- A cold shroud with two walls surrounds the vapour's path in a vacuum chamber. This part lines the opening through which gas leaves it sideways toward the pumps, and keeps the nitrogen between the walls out of the vacuum.
- Datum: the shroud's upright axis and the lower edges of its walls. The opening's axis is level, 112 mm up, and meets the shroud's axis.
- Outer wall: 360 mm outside. Inner wall: 327 mm inside. Both are 1.52 mm 304L sheet, 224 mm high, each with an opening of 203.5 mm.
- The pumps should draw 500 l/s from the chamber; this opening must not throttle them.
- Load: about one atmosphere from the nitrogen space, pressing inward on the part.
- 77 K in use, 150 °C in a bake; leak-tight for 2e-10 mbar.
- One in each system, five systems a year.

The part is a short tube through two curved walls, with nitrogen round it and vacuum inside. At 203.2 mm outside it slips into both openings with 0.15 mm all round. A bare hole as wide as its 200 mm bore would pass 11.6 × π/4 × 20² = 3,600 l/s. The tube's length of about 20 mm leaves some 91% of that, 3,300 l/s, more than six times what the pumps should draw.

Both ends follow the walls' curves, so the tube is 17.5 mm long at top and bottom and about 22 mm at its level sides. Each end stands 0.5 mm proud of its wall. That gives the weld an edge to melt, on the side a torch can reach.

I use 1.52 mm 304L, the same sheet as the walls, so that all shrink alike at 77 K. The nitrogen presses inward, but even an endless tube of this size would hold 2.2 × 193,000 × (1.52/203.2)³ = 0.18 MPa, and this one is held at both ends.

The curved ends are laser-cut in the flat. The strip is then rolled and seam welded.

CAD program (CadQuery, mm):

```python
"""Shroud duct sleeve. Its origin lies on the opening's axis, 181 mm from the shroud's axis; z points toward the shroud's axis, and y up."""

from math import cos, radians, sin, sqrt
import cadquery as cq

SHROUD_OD = 360
SHROUD_ID = 327
SKIN = 1.52
UP, DOWN = cq.Vector(0, 0, 1), cq.Vector(0, 0, -1)


def polar(r, angle):
    return r * cos(radians(angle)), r * sin(radians(angle))


def circle(d, count, start=0):
    return [polar(d / 2, start + 360 * k / count) for k in range(count)]


def saddle_end(od, height, way):
    """Gives the solid to cut off a rolled tube's end, which is cut in the flat, square to the tube's own wall, at height(x); way: toward the scrap."""
    rims = [[cq.Vector(x * share, y * share, height(x)) for x, y in circle(od, 72)] for share in (0.9, 1.1)]
    edge = cq.Face.makeRuledSurface(
        *[cq.Edge.makeSpline(rim, periodic=True, parameters=list(range(73))) for rim in rims]
    )
    return cq.Solid.extrudeLinear(edge, way * od)


od = 203.2
length = 52

tube = cq.Workplane("XY").circle(od / 2).circle(od / 2 - SKIN).extrude(length + 5)
for d, way in ((SHROUD_OD + 1, DOWN), (SHROUD_ID - 1, UP)):
    tube = tube.cut(saddle_end(od, lambda x: SHROUD_OD / 2 + 1 - sqrt(d * d / 4 - x * x), way))

result = tube
```
